We join 25 mm tubes at right angles in a camera gimbal, and need the flat plate that goes on both faces of such a joint. Take the crossing of the tube axes as datum, with the through tube along x and the stub towards -y.

Two collars grip the through tube at x = ±14, and two grip the stub at y = -26 and -46. Each collar is 8 mm wide and 30 mm high between the plates. Its two M3 screws stand 16 mm to either side of its tube.

The worst joint carries a 1.9 kg camera frame, 160 mm out from the stub. At 3 g that is 9 N m in the plane of the plates, shared by two. The joint flies, so weight counts. The yearly need is 160.

The moment lies in the plate's own plane, where even a thin sheet is deep. I take 2 mm phenolic laminate, 40 x 72 mm, which just covers the collars.

One plate carries 4.5 N m. At the screw holes of the first stub collar, two 3.4 mm holes leave a section modulus of about 360 mm³, so the stress is 12.5 MPa. The stub's four screws stand 18.9 mm from their centre and share the 9 N m at 119 N each. The frame's 56 N at 3 g pulls along the stub and adds 14 N to each, which brings the two on the worse side to 131 N. That is 66 N in each plate, or 11 MPa on the side of a hole.

Two 12 mm holes between the collars take out material that does little. The plate is symmetrical about the stub, so one routed shape serves both faces. Its outer corners have a 4 mm radius.

CAD program (CadQuery, mm):

```python
"""Tee plate."""

import math
import cadquery as cq

PLATE = 2
M3_HOLE = 3.4
CLAMP_PITCH = 32
CLAMP_REACH = 20  # half the width of a plate that covers a clamp
TEE_CLAMPS = [(-14, 0, 180), (14, 0, 0), (0, -26, 90), (0, -46, 90)]


def polar(r, angle, aside=0):
    c, s = math.cos(math.radians(angle)), math.sin(math.radians(angle))
    return (r * c - aside * s, r * s + aside * c)


def clamp_holes(clamps):
    return [(x + dx, y + dy) for x, y, a in clamps for dx, dy in (polar(0, a, CLAMP_PITCH / 2), polar(0, a, -CLAMP_PITCH / 2))]


w, end = CLAMP_REACH, TEE_CLAMPS[-1][1] - 5

plate = (
    cq.Workplane("XY")
    .center(0, (w + 1 + end) / 2)
    .rect(2 * w, w + 1 - end)
    .extrude(PLATE)
    .edges("|Z")
    .fillet(4)
    .faces(">Z")
    .workplane(origin=(0, 0, PLATE))
    .pushPoints([(0, 0), (0, -36)])
    .hole(12)
    .faces(">Z")
    .workplane(origin=(0, 0, PLATE))
    .pushPoints(clamp_holes(TEE_CLAMPS))
    .hole(M3_HOLE)
)

result = plate
```
